A robot's knee is driven on one side. On the other, this ear joins the shank to a free-running pivot and stops the joint at the ends of its travel. Measure from the knee axis (x rearward, z up) and from the leg's middle plane (y toward the pivot side).

- Below: a level plate whose top is at z = -59. M4 screws come up at x = -36, -17 and 2, and 4 mm dowels go down at x = 10 and -27, all at y = 29.
- Pivot stub: pilot 41, flange 55 seated at y = 43, four M3 on a 47 circle at 45° and 120° each side of straight up.
- Thigh plate: inner face at y = 48, with a curved track 11 wide and 4 deep on a 45 radius. The stop runs in it, directly below the axis.
- The knee may be driven into the stop at 110 N m.
- Quantity: one a year.

I make the ear and its stop in one piece, milled from 6061 and anodised, so no pin can work loose. The upright is 8 mm thick, centred over the screws, with a foot 60 mm long. A boss 10 mm high brings the stub's seat out to y = 43.

The stop is a 10 mm lug standing 8 mm off the boss, which is drawn out downward to support it. The lug enters the track by 3 mm and clears its floor by 1. At full torque it takes 110 / 0.045 = 2.4 kN, about 6.5 mm from its root: 15.9 N m over a section modulus of 98 mm³ gives 162 MPa, under the alloy's yield of about 275.

The 41 mm bore runs right through. The foot's M4 threads are 11.2 mm deep, and its dowels are pressed 9 mm in so that 5 mm stands out to locate the ear.

The part in CadQuery (millimetres):

```python
"""Left knee pivot ear.

The origin lies on the knee axis, at the brief's y = 25; x runs rearward and z toward the pivot side.
y runs up while the ear is built, and down once handed() has mirrored it.
"""

from math import acos, atan2, cos, dist, radians, sin, tau
import cadquery as cq

PLATE = 8
PITCH = {3: 0.5, 4: 0.7, 5: 0.8, 8: 1.25}
LEAD_IN = 0.4
PRESS = 0.01
PIN, PIN_L, PIN_OUT = 4, 14, 5              # dowels to ISO 2338: pressed into one plate, and standing so far out into the next
PIN_TIGHT = PIN - 2 * PRESS
SHANK_TOP_MID, SHANK_TOP_END = -64, 17       # lies level: the middle of its thickness, then its end along x
SHANK_TOP_T = 10
PIVOT_EAR_Y = 25
EAR_TOE, EAR_SCREWS, EAR_DOWELS = -43, (-36, -17, 2), (10, -27)
KNEE_LUG_RADIUS, KNEE_LUG_D, KNEE_LUG_ANGLE = 45, 10, -90
LUG_H = 8
BLOCK_INNER = 43
STUB_PILOT = 41
STUB_FLANGE = 55
STUB_CIRCLE = 47
STUB_SCREWS = (45, 120)                                  # each side of the flag, a half rim on the stub's end that points straight up here; they are uneven, so a stub goes on one way only
KNEE_FLAG = 90


def circle(d, count, start=0, at=(0, 0)):
    """Places on a bolt circle."""
    return [(at[0] + d / 2 * cos(a), at[1] + d / 2 * sin(a)) for a in (radians(start + 360 * k / count) for k in range(count))]


def tangents(circles):
    """For each circle of a counter-clockwise loop, the outward normals at which the loop meets and leaves it."""
    ways = [atan2(b[1] - a[1], b[0] - a[0]) - acos((a[2] - b[2]) / dist(a[:2], b[:2])) for a, b in zip(circles, circles[1:] + circles[:1])]
    return [(ways[k - 1], ways[k - 1] + (ways[k] - ways[k - 1]) % tau) for k in range(len(circles))]


def prism(circles, z0, z1):
    """A plate bounded by arcs of the circles and the tangents between them."""
    def on(c, angle):
        return c[0] + c[2] * cos(angle), c[1] + c[2] * sin(angle)
    profile = cq.Workplane("XY").workplane(offset=z0)
    for k, (c, (meets, leaves)) in enumerate(zip(circles, tangents(circles))):
        start = on(c, meets)
        profile = profile.lineTo(*start) if k else profile.moveTo(*start)
        profile = profile.threePointArc(on(c, (meets + leaves) / 2), on(c, leaves))
    return profile.close().extrude(z1 - z0)


def rounds(spots, d, z0, z1, plane="XY"):
    return cq.Workplane(plane).workplane(offset=z0).pushPoints(spots).circle(d / 2).extrude(z1 - z0)


def toward(z0, z1):
    return 1 if z1 > z0 else -1


def tapped(body, spots, m, mouth, depth, plane="XY"):
    """A blind thread, drilled three pitches deeper; a negative depth runs down."""
    body = body.cut(rounds(spots, m, mouth, mouth + depth, plane))
    return body.cut(rounds(spots, m - PITCH[m], mouth, mouth + depth + toward(0, depth) * 3 * PITCH[m], plane))


def reamed(body, spots, d, mouth, depth, plane="XY", past=1):
    """A blind hole for a dowel, drilled deeper than it is reamed; a negative depth runs down."""
    body = body.cut(rounds(spots, d, mouth, mouth + depth, plane))
    return body.cut(rounds(spots, round(d) - 0.2, mouth, mouth + depth + toward(0, depth) * past, plane))


def stub_screws(flag=0):
    return [circle(STUB_CIRCLE, 1, flag + side * angle)[0] for angle in STUB_SCREWS for side in (1, -1)]


def handed(body, hand):
    return body.mirror("XZ") if hand < 0 else body


def knee_ear_blank(radius):
    foot = SHANK_TOP_MID + SHANK_TOP_T / 2
    blank = prism([(0, 0, radius), (EAR_TOE + 2, foot + 2, 2), (SHANK_TOP_END - 2, foot + 2, 2)], 0, PLATE)
    blank = tapped(blank, [(x, PLATE / 2) for x in EAR_SCREWS], 4, -foot, -11.2, "XZ")
    return reamed(blank, [(x, PLATE / 2) for x in EAR_DOWELS], PIN_TIGHT, -foot, PIN_OUT - PIN_L, "XZ", 2)


hand = -1

face = BLOCK_INNER - PIVOT_EAR_Y
lug_at = circle(2 * KNEE_LUG_RADIUS, 1, KNEE_LUG_ANGLE)
ear = (
    knee_ear_blank(STUB_FLANGE / 2 + 2)
    .union(prism([(0, 0, STUB_FLANGE / 2 + 0.5), (*lug_at[0], KNEE_LUG_D / 2 + 1)], PLATE, face))
    .union(rounds(lug_at, KNEE_LUG_D, face, face + LUG_H))
)

# A bore with a lead-in.
ear = (
    ear.cut(rounds([(0, 0)], STUB_PILOT, face, 0))
    .edges(cq.selectors.NearestToPointSelector((0, 0, face)))
    .chamfer(LEAD_IN)
)
ear = tapped(ear, stub_screws(KNEE_FLAG), 3, face, -7)

result = handed(ear, hand)
```
